The shoulder reducer of a robot arm drives the cast aluminium upper arm through one flange, 600 a year, which must pass 71 N m when someone forces the arm against its brake and also clamp a bearing's outer ring. From the arm's 90 mm boss face, which has eight M4 on 76 mm and a 5 mm dowel at 38 mm radius, the 65 mm ring stands 3 mm proud, and inside it the bearing's inner ring, flush with it and 51.5 mm across, turns separately with a 45 mm plate that reaches 6.0 mm; the reducer's cup seats at 14.2 mm with a 32 mm boss, a 16 mm pilot, eight M3 and two 3 mm pins on 24 mm. A grease seal for a 50 mm land lies at 10 to 14 mm, in a fixed housing that begins at 10 mm.

Seal land and cup pilot must run true to each other, so both are turned in one chucking. I take C45: the M3 threads and pins carry the whole arm on a 24 mm circle. If the pins had to do it alone, each would see 71 / 0.024 = 3.0 kN, or 419 MPa of shear in a full 3 mm section. One of them is a diamond pin with less metal than that, so I count on the eight screws' grip as well.

On the arm's side an 86 mm rim takes eight countersunk M4 and the dowel. The dowel alone would see 71 / 0.038 = 1.9 kN, 95 MPa.

A 65 mm bore drops over the bearing ring and ends in a shoulder, which is cut back 0.5 mm inside 58 mm to clear the turning inner ring. The rim stays 0.4 mm off the boss, so the screws press on the ring and nothing else. Behind that a 47 mm recess clears the turning plate by 1 mm all round and almost 0.5 mm endwise. The rim stops 3 mm short of the fixed housing, but the 60 mm step at the foot of the seal land comes within 0.5 mm of it.

CAD program (build123d, mm):

```python
"""Output flange. z runs along the shoulder's axis toward the reducer, from the arm's middle; the arm's boss face lies at z = 8."""

import math
from typing import NamedTuple
from build123d import *

class Holes(NamedTuple):
    """Like holes: their mouths, the way out of them, and a counterbore (d, depth) or countersink (d,) as head."""
    mouths: list
    out: Vector
    d: float
    depth: float
    kind: str = "drill"  # drill, tap, ream, bore, or flat for a flat bottom
    through: bool = False
    head: tuple = ()


class Turned(NamedTuple):
    """A round piece along z from start: each step is (diameter, the z where it ends); 0 inside is solid."""
    start: float
    outside: list
    inside: list = []


WAYS = {"+X": (1, 0, 0), "-X": (-1, 0, 0), "+Y": (0, 1, 0), "-Y": (0, -1, 0), "+Z": (0, 0, 1), "-Z": (0, 0, -1)}


def blind(way, level, points, d, depth, kind="drill", head=()):
    """Holes in the face that looks that way at that level; points are on the other two axes."""
    k = "XYZ".index(way[1])
    return Holes([Vector(*p[:k], level, *p[k:]) for p in points], Vector(WAYS[way]), d, depth, kind, False, head)


def through(*args, **words):
    return blind(*args, **words)._replace(through=True)


def polar(r, angle, about=(0, 0)):
    return about[0] + r * math.cos(math.radians(angle)), about[1] + r * math.sin(math.radians(angle))


def bolt_circle(d, count, first=0, about=(0, 0)):
    return [polar(d / 2, first + 360 * k / count, about) for k in range(count)]


PRESS = 0.02
EDGE = 0.3
CLAMP_GAP = 0.4  # under a bearing's clamp: its screws bear on the ring alone, though that may be 0.12 narrow
PITCH = {2: 0.4, 2.5: 0.45, 3: 0.5, 4: 0.7, 5: 0.8, 8: 1.25, 16: 1.5}
BEARINGS = {  # bore, outside, width, as sold, grams
    "Waist bearing": (40, 65, 10, "crossed roller bearing 40 x 65 x 10, split outer ring, 10.6 kN", 160),
    "Shoulder bearing": (80, 100, 10, "thin section bearing 80 x 100 x 10, radial, 15 kN", 150),
    "Crank bearing": (40, 65, 10, "crossed roller bearing 40 x 65 x 10, split outer ring, 10.6 kN", 160),
    "Elbow bearing": (70, 81, 5, "slim crossed roller bearing 70 x 81 x 5", 44),
    "Spigot bearing": (40, 52, 7, "thin section bearing 40 x 52 x 7, radial, 3.4 kN", 33),
    "Pitch bearing": (50, 65, 7, "thin section bearing 50 x 65 x 7, radial, sealed, 6.1 kN", 52),
    "Roll bearing": (50, 66, 8, "thin section bearing 50 x 66 x 8, four-point, sealed, 5 kN", 75),
    "Link bearing": (6, 14, 6, "spherical plain bearing 6 x 14 x 6, PTFE fabric lined, swaged with preload, 9 kN static", 4),
    "Bearing 6803": (17, 26, 5, "BEARING 6803", 0), "Bearing 688": (8, 16, 5, "BEARING 688", 0),
    "Bearing 685": (5, 11, 5, "BEARING 685", 0), "Bearing 684": (4, 9, 4, "BEARING 684", 0),
    "Bearing 683": (3, 7, 3, "BEARING 683", 0)}
SEALS = {"Lip seal": (9, 16, 3), "Output seal": (50, 58, 4), "Input seal": (12, 18, 3), "Pitch seal": (5, 9, 2), "Roll seal": (4, 8, 2)}  # shaft, seat, width


class Reducer(NamedTuple):
    """A strain wave set: the circular spline stands on z = 0, the cup hangs below it."""
    od: float
    width: float
    pcd: float
    teeth_d: float
    cup: float
    boss: float
    boss_t: float
    bore: float
    boss_pcd: float
    boss_screw: float
    hub: float
    hub_top: float
    shaft: float
    count: int = 6
    boss_count: int = 6
    key: float = 0
    pins: list = []


BIG = Reducer(od=70, width=7.5, pcd=62, teeth_d=50.8, cup=21.3, boss=32, boss_t=4.3, bore=16, boss_pcd=24, boss_screw=3, hub=21, hub_top=12.2, shaft=9,
              count=12, boss_count=8, key=3, pins=bolt_circle(24, 2, 22.5))
CUP_SCREWS = bolt_circle(BIG.boss_pcd, BIG.boss_count)
PEG_D = 3
PEG_L = 8
SPLINE_Y = 43.5
OUTPUT_SEAL_Y = 18
OUTPUT_Y = SPLINE_Y - BIG.cup
OUTPUT_STEPS = [(SEALS["Output seal"][0], OUTPUT_Y - 0.7), (49.4, OUTPUT_Y - 0.3), (BIG.boss, OUTPUT_Y)]  # the seal's land, its lead-in and the cup's seat
OUTPUT_RIM, OUTPUT_PILOT = OUTPUT_SEAL_Y - 0.5, [(0, OUTPUT_Y - 3), (BIG.bore, OUTPUT_Y)]
OUTPUT_HOLES = {"cup": through("+Z", OUTPUT_Y, CUP_SCREWS, 3, 8, "tap"), "cup pins": blind("+Z", OUTPUT_Y, BIG.pins, PEG_D - PRESS, PEG_L / 2, "ream")}
CRANK_BEARING_Y = 1
HUB_BOSS_Y = 8
FLANGE_PCD = 76
FLANGE_SCREWS, FLANGE_PIN = bolt_circle(FLANGE_PCD, 8, 22.5), bolt_circle(FLANGE_PCD, 1)
CRANK_RACE = CRANK_BEARING_Y + BEARINGS["Crank bearing"][2]
FLANGE_FOOT, FLANGE_RIM, CRANK_PLATE_D = HUB_BOSS_Y + CLAMP_GAP, 15, 45
OUTPUT_FLANGE = Turned(FLANGE_FOOT, [(86, FLANGE_RIM), (60, OUTPUT_RIM), *OUTPUT_STEPS],
                       [(BEARINGS["Crank bearing"][1], CRANK_RACE), (58, CRANK_RACE + 0.5), (CRANK_PLATE_D + 2, CRANK_RACE + 3.5), *OUTPUT_PILOT])
OUTPUT_FLANGE_HOLES = OUTPUT_HOLES | {"arm": through("+Z", FLANGE_RIM, FLANGE_SCREWS, 4.5, FLANGE_RIM - FLANGE_FOOT, head=(9,)),
                                      "dowel": through("+Z", FLANGE_RIM, FLANGE_PIN, 5 + PRESS, FLANGE_RIM - FLANGE_FOOT, "ream")}
CUT = Mode.SUBTRACT


def outline(corners, r=0):
    """A polygon with its corners rounded by r, or by a corner's own third number."""
    points = [c[:2] for c in corners]
    clockwise = sum(a[0] * b[1] - a[1] * b[0] for a, b in zip(points, points[1:] + points[:1])) < 0
    with BuildSketch() as sketch:
        Polygon(*(points[::-1] if clockwise else points), align=None)
        for corner in corners:
            if radius := corner[2] if len(corner) > 2 else r:
                fillet(sketch.vertices().sort_by_distance((*corner[:2], 0))[0], radius)
    return sketch.sketch


def spun(corners):
    """The solid that a section of (radius, z) sweeps about z."""
    with BuildPart() as solid:
        revolve(Plane.XZ * outline(corners), Axis.Z)
    return solid.part


def hole_section(h):
    """Half a hole's section from its mouth down; a blind hole ends in its drill's point."""
    r = h.d / 2
    mouth = [(r, 0.2)]
    if len(h.head) == 2:
        mouth = [(h.head[0] / 2, 1), (h.head[0] / 2, -h.head[1]), (r, -h.head[1])]
    elif h.head or h.kind == "bore":
        rim = h.head[0] / 2 if h.head else r + EDGE
        mouth = [(rim, 0.2), (rim, 0), (r, r - rim)]
    end = [(r, -h.depth), (0, -h.depth)]
    if h.through:
        end = [(r, -h.depth - 0.2), (0, -h.depth - 0.2)]
    elif h.kind in ("drill", "tap", "ream"):
        core, extra = pilot_drill(h)
        end = [(r, -h.depth), (core / 2, -h.depth)] * bool(extra) + [(core / 2, -h.depth - extra), (0, -h.depth - extra - 0.3 * core)]
    return [(0, mouth[0][1]), *mouth, *end]


def pilot_drill(h):
    """The drill that goes before a tap or reamer, and how much deeper."""
    if h.kind == "tap":
        return h.d - PITCH[h.d], 2 * PITCH[h.d]
    return (round(h.d - (0.2 if h.d < 13 else 0.5), 1), 1) if h.kind == "ream" else (h.d, 0)


def drill(holes):
    for h in holes.values():
        tool = spun(hole_section(h))
        add([Plane(mouth, z_dir=h.out) * tool for mouth in h.mouths], mode=CUT)


def turned_section(piece):
    """The half section of a turned piece, with a lead-in chamfer on every outer corner."""
    def stairs(steps):
        starts = [piece.start] + [z for _, z in steps]
        return [p for (d, z1), z0 in zip(steps, starts) for p in ((d / 2, z0), (d / 2, z1))]
    corners = [Vector(p) for p in stairs(piece.outside) + stairs(piece.inside or [(0, piece.outside[-1][1])])[::-1]]
    section = []
    for before, p, after in zip(corners[-1:] + corners, corners, corners[1:] + corners[:1]):
        size = min(EDGE, 0.3 * (p - before).length, 0.3 * (after - p).length)
        outer = p.X > 0 and (p - before).cross(after - p).Z > 0
        section += [p + (q - p).normalized() * size for q in (before, after)] if outer else [p]
    return [(p.X, p.Y) for p in section]


piece = OUTPUT_FLANGE
holes = OUTPUT_FLANGE_HOLES

with BuildPart() as part:
    revolve(Plane.XZ * outline(turned_section(piece)), Axis.Z)
    drill(holes)

result = part.part
```
